Right wall of a delivery robot's upper body; 2,000 a year. Datum: robot's centre on the floor, y rearward. Outer face at x 170.5.

- Floor, z 281: M6 at x 153, y -100/30/170.
- Flanges inside, M4: shelf y -100/45/120, z 616; top plate y -126/-85/60/175, z 957; back plate y 161, z 350/612/875.
- Fascia, y -147: M4 at x 186, z 309/935.
- Rear skin, y 200: M4 at x 183, z 330/632/934.
- Door rail outside, y -129: M3 at z 585 ±25/75/125; bumpers ±155.5; sensors ±250/259.
- Rail bar outside, y -52: M4 at z 585 ±75/200.
- Shaft bushes, 10 outside: z 585, y -9/-86.
- Side skin slides 10 forward on 5.5 studs with 8.5 heads: y 25, z 337/537/727/927; y -108, z 310/860/934. Screws: y 140, z 320/944.
- Sensor leads cross at y 181, z 560.
- Load: 350 N down. Keep it light.

Nearly every neighbour bolts to one plane, so the wall is one sheet: 2 mm aluminium 5052, laser-cut and bent. All hole positions then come from one cut, and only the two bush holes are reamed.

Strength isn't the issue. Beside a window and a keyhole, 243 x 2 mm of sheet carries 350 N at 0.7 MPa. Stiffness comes from the bends: a foot turned inward for the floor's screws, and a rear flange turned outward for the skin. At the front two ears, each 24 mm high, are enough for the fascia.

Clinch nuts hold the rail, fascia and rear skin, because 2 mm is too thin for good threads. The skin's studs drop into keyholes with their eyes to the rear, so it catches as it slides forward.

Two windows of 80 x 170 mm save 0.15 kg. The sensor leads pass a 16 mm grommet hole, and three pairs of slots along their way take cable ties.

The part in CadQuery (millimetres):

```python
"""Right frame."""

import math
import cadquery as cq

HALF_W = 210
WALL = 3
SEAM_Y = 150  # the side skins end here, front and rear
COLLAR_Z = (256, 290)
CAP_Z = (974, 1000)
DOOR_STEP = 16
DOOR_INSET = {"upper": 0, "lower": DOOR_STEP}
TRAVEL = {"upper": 292, "lower": 254}  # strokes of the robot's two doors
BOW_T = 1.5
BOW_H = 236
BOW_FLANK = {"upper": 11, "lower": 9}
SHAFT_Z = 585
RAIL_Y = {"upper": -52, "lower": -129}
RAIL_PITCH = 25
CARRIAGE = (45, 27, 13)
MODULE = 1
PINION_TEETH = 30
RACK_OFFSET = 28
BAR_SCREWS = (-200, -75, 75, 200)
BUMPER = (12, 10)
SENSOR_HOLES = (8, 17)
SENSOR_LAP = 3
PINION_R = MODULE * PINION_TEETH / 2
BOW_X = {d: HALF_W - DOOR_INSET[d] - BOW_FLANK[d] - BOW_T for d in TRAVEL}  # inner face of the steel tongues that carry a door on its rails
SEAT_X = {d: BOW_X[d] - CARRIAGE[2] for d in TRAVEL}
PITCH_Y = {d: RAIL_Y[d] + RACK_OFFSET for d in TRAVEL}
SHAFT_Y = {d: PITCH_Y[d] + PINION_R for d in TRAVEL}
RAIL_L = {d: TRAVEL[d] + CARRIAGE[0] for d in TRAVEL}
RAIL_HOLES = {d: [RAIL_PITCH * k for k in range(-n, n + 1)] for d, n in (("upper", 6), ("lower", 5))}
BUMPER_AT = {d: (RAIL_L[d] + BUMPER[0]) / 2 for d in TRAVEL}
SENSOR_WAY = {"upper": -1, "lower": 1}  # its lead leaves toward the rail, or away from it
SENSOR_AT = {d: (TRAVEL[d] + BOW_H) / 2 - SENSOR_LAP for d in TRAVEL}  # the sensing spot, from the rail's middle
SHEET = 2
FLOOR_Z = 281
SHELF_Z = 630
TOP_Z = 971
BACK_Y = 147
FRAME_X = SEAT_X["lower"] - SHEET  # inner face of a side frame
FRAME_Y, FRAME_TOP, FRAME_FOOT, FRAME_EAR = (-141, 200), 964, 24, 194
FOOT_X, FOOT_Y = 153, (-100, 30, 170)
FASCIA_SCREW_X, FASCIA_SCREW_Z, EAR_H = 186, (309, 935), 24
REAR_SCREW_X, REAR_SCREW_Z = 183, (330, 632, 934)
SKIN_Z = (COLLAR_Z[1] + CAP_Z[0]) / 2
SKIN_HOOKS, SKIN_LOCKS = [(25, s * z) for s in (-1, 1) for z in (95, 295)], [(140, s * 312) for s in (-1, 1)]  # the side skin's studs in keyholes, and the two screws that lock it
HOOK, HOOK_HEAD, HOOK_SLIDE = 5.5, (8.5, 2.4), 10  # DIN 923 M4: shoulder and head; how far a cover slides forward to catch
STILE_Y = -108
STILE_HOOK_Z = (310, 860, 934)
FLANGE_SCREW = 14
SHELF_SCREW_Y = (-100, 45, 120)
TOP_SCREW_Y = (-126, -85, 60, 175)
BACK_SCREW_Z = (350, 612, 875)
FRAME_WINDOWS = [(90, z, 80, 170) for z in (465, 790)]  # y, z, width, height
FRAME_HOLE = (181, 560)
TIE_SLOT, TIE_BRIDGE = (3, 7), 5  # two slots leave a bridge for a cable tie
FRAME_TIES = [(5, 415), (5, 755)]
FRAME_EXIT_TIE = (105, 585)
SMALL_GROMMET = (21, 16, 12, 2)
BUSH_SHAFT = (8, 10, 5.5, 15)  # bore, outside, length, flange
CLEAR = {3: 3.4, 4: 4.5, 5: 5.5, 6: 6.6, 8: 9, 10: 10.5}  # clearance holes, ISO 273
CLINCH_HOLE = {3: 4.2, 4: 5.4, 6: 8.7}
SIDES = (-1, 1)


def rods(plane, offset, spots, d, length):
    """Cylinders that stand on a plane: holes, once they are subtracted."""
    return cq.Workplane(plane).workplane(offset=offset).pushPoints(spots).circle(d / 2).extrude(length)


def folded(plane, line, t, start, end):
    """Sheet of thickness t with one square bend, along a line of corners (its middle) on the plane, from start to end along the normal.
    The first leg runs along the plane's y, the second along its x."""
    (_, v0), (u, v), (u1, _) = line
    su, sv = math.copysign(1, u1 - u), math.copysign(1, v0 - v)
    h = t / 2
    return (
        cq.Workplane(plane)
        .workplane(offset=start)
        .moveTo(u + su * h, v0)
        .lineTo(u + su * h, v + sv * (h + t))
        .tangentArcPoint((u + su * (h + t), v + sv * h), relative=False)
        .lineTo(u1, v + sv * h)
        .lineTo(u1, v - sv * h)
        .lineTo(u + su * (2 * t - h), v - sv * h)
        .tangentArcPoint((u - su * h, v + sv * (2 * t - h)), relative=False)
        .lineTo(u - su * h, v0)
        .close()
        .extrude(end - start)
    )


SHELF_SCREWS = [(y, SHELF_Z - FLANGE_SCREW) for y in SHELF_SCREW_Y]
TOP_SCREWS = [(y, TOP_Z - FLANGE_SCREW) for y in TOP_SCREW_Y]
BACK_SCREWS = [(BACK_Y + FLANGE_SCREW, z) for z in BACK_SCREW_Z]
SKIN_STUDS, SKIN_SCREWS = ([(y, SKIN_Z + z) for y, z in spots] for spots in (SKIN_HOOKS, SKIN_LOCKS))
STILE_STUDS = [(STILE_Y, z) for z in STILE_HOOK_Z]


def rail_taps(door):
    """Heights, from the rail's middle, of the M3 holes for a rail, its bumpers and its end sensors."""
    ends = [BUMPER_AT[door], *[SENSOR_AT[door] + SENSOR_WAY[door] * u for u in SENSOR_HOLES]]
    return RAIL_HOLES[door][::2] + [s * z for z in ends for s in SIDES]


x, ear, relief = FRAME_X + SHEET / 2, FRAME_EAR, 3 * SHEET
front, rear, foot = WALL + SHEET / 2 - SEAM_Y, FRAME_Y[1] - SHEET / 2, FLOOR_Z + SHEET / 2

frame = cq.Workplane("XY").box(
    SHEET, FRAME_Y[1] - relief - FRAME_Y[0], FRAME_TOP - FLOOR_Z - relief, centered=False
).translate((FRAME_X, FRAME_Y[0], FLOOR_Z + relief))
frame = frame.union(folded("XZ", [(x, foot + 10), (x, foot), (FRAME_X - FRAME_FOOT, foot)], SHEET, -FOOT_Y[-1] - 15, -FOOT_Y[0] + 15))
frame = frame.union(folded("XY", [(x, rear - 10), (x, rear), (ear, rear)], SHEET, REAR_SCREW_Z[0] - 20, REAR_SCREW_Z[-1] + 20))
for z in FASCIA_SCREW_Z:
    frame = frame.union(folded("XY", [(x, front + 10), (x, front), (ear, front)], SHEET, z - EAR_H / 2, z + EAR_H / 2))

# windows
for y, z, width, height in FRAME_WINDOWS:
    frame = frame.cut(
        cq.Workplane("YZ", origin=(x - SHEET, y, z)).rect(width, height).extrude(2 * SHEET).edges("|X").fillet(12)
    )

# keyholes: the slots leave the plastic room to grow
studs = SKIN_STUDS + STILE_STUDS
frame = frame.cut(
    cq.Workplane("YZ", origin=(x - SHEET, 0, 0))
    .pushPoints([(y + HOOK_SLIDE / 2, z) for y, z in studs])
    .slot2D(HOOK_SLIDE + HOOK + 0.8, HOOK + 0.8)
    .extrude(2 * SHEET)
)
frame = frame.cut(rods("YZ", x - SHEET, [(y + HOOK_SLIDE, z) for y, z in studs], HOOK_HEAD[0] + 1.5, 2 * SHEET))

# round holes in the side
for d, spots in (
    (CLEAR[4], SHELF_SCREWS + TOP_SCREWS + BACK_SCREWS + SKIN_SCREWS + [(RAIL_Y["upper"], SHAFT_Z + z) for z in BAR_SCREWS]),
    (BUSH_SHAFT[1], [(y, SHAFT_Z) for y in SHAFT_Y.values()]),
    (CLINCH_HOLE[3], [(RAIL_Y["lower"], SHAFT_Z + z) for z in rail_taps("lower")]),
    (SMALL_GROMMET[1], [FRAME_HOLE]),
):
    frame = frame.cut(rods("YZ", x - SHEET, spots, d, 2 * SHEET))

# bridges for cables that run upright, and for one that runs level
tie = (TIE_BRIDGE + TIE_SLOT[0]) / 2
tie_slots = [(y + s * tie, z, *TIE_SLOT) for y, z in FRAME_TIES for s in SIDES]
tie_slots += [(FRAME_EXIT_TIE[0], FRAME_EXIT_TIE[1] + s * tie, *TIE_SLOT[::-1]) for s in SIDES]
for y, z, width, height in tie_slots:
    frame = frame.cut(
        cq.Workplane("YZ", origin=(x - SHEET, y, z)).rect(width, height).extrude(2 * SHEET).edges("|X").fillet(1)
    )

# screws in the foot, the front ears and the rear flange
frame = frame.cut(rods("XY", FLOOR_Z, [(FOOT_X, y) for y in FOOT_Y], CLEAR[6], SHEET))
frame = frame.cut(rods("XZ", -front - SHEET, [(FASCIA_SCREW_X, z) for z in FASCIA_SCREW_Z], CLINCH_HOLE[4], 2 * SHEET))
frame = frame.cut(rods("XZ", -rear - SHEET, [(REAR_SCREW_X, z) for z in REAR_SCREW_Z], CLINCH_HOLE[4], 2 * SHEET))

result = frame
```
